The remote control of a vehicle winch plugs into a socket on top of the control box. When it's unplugged, the socket needs a cap against rain, mud and dust.

The socket's barrel points upward. It is 21.4 mm in diameter and stands 20 mm above a flat flange wider than the cap. There is no thread or latch on it. Nothing limits the height above.

The cap must stay on over rough ground, yet come off and go on by hand, with gloves, from -30 to 60 °C and in full sun. We need 4,000 a year.

With no thread or latch to use, the cap has to grip by its own stretch. I mould it in EPDM, which stands sun and ozone and stays flexible in the cold.

The bore is 20.4 mm at the mouth, 1 mm under the barrel, so the rubber stretches by 5%. It narrows to 20 mm at the bottom, which tightens the grip as the cap goes down and lets the core strip out.

The wall is an even 1.6 mm, thin enough to stretch by hand. Outside, the cap tapers the same way as the bore, and the top edge is rounded to 3 mm.

The bore is 28 mm deep and the barrel only 20 mm high, so the mouth can seat on the flange. The soft end above the barrel gives gloved fingers something to pinch. A small nib stands in the middle of the top.

The part in CadQuery (millimetres):

```python
"""Socket cap."""

import cadquery as cq

SOCKET_D = 21.4
CAP_H = 31

inner = SOCKET_D / 2 - 0.5
cap = (
    cq.Workplane("XZ")
    .polyline(
        [
            (0, 0),
            (inner + 1.6, 0),
            (inner + 1.4, CAP_H - 1),
            (2, CAP_H),
            (1.2, CAP_H + 2),
            (0, CAP_H + 2),
        ]
    )
    .close()
    .revolve(360, (0, 0), (0, 1))
    .edges(cq.selectors.RadiusNthSelector(2))
    .fillet(3)
    .cut(cq.Solid.makeCone(inner, inner - 0.2, CAP_H - 3))
)

result = cap
```
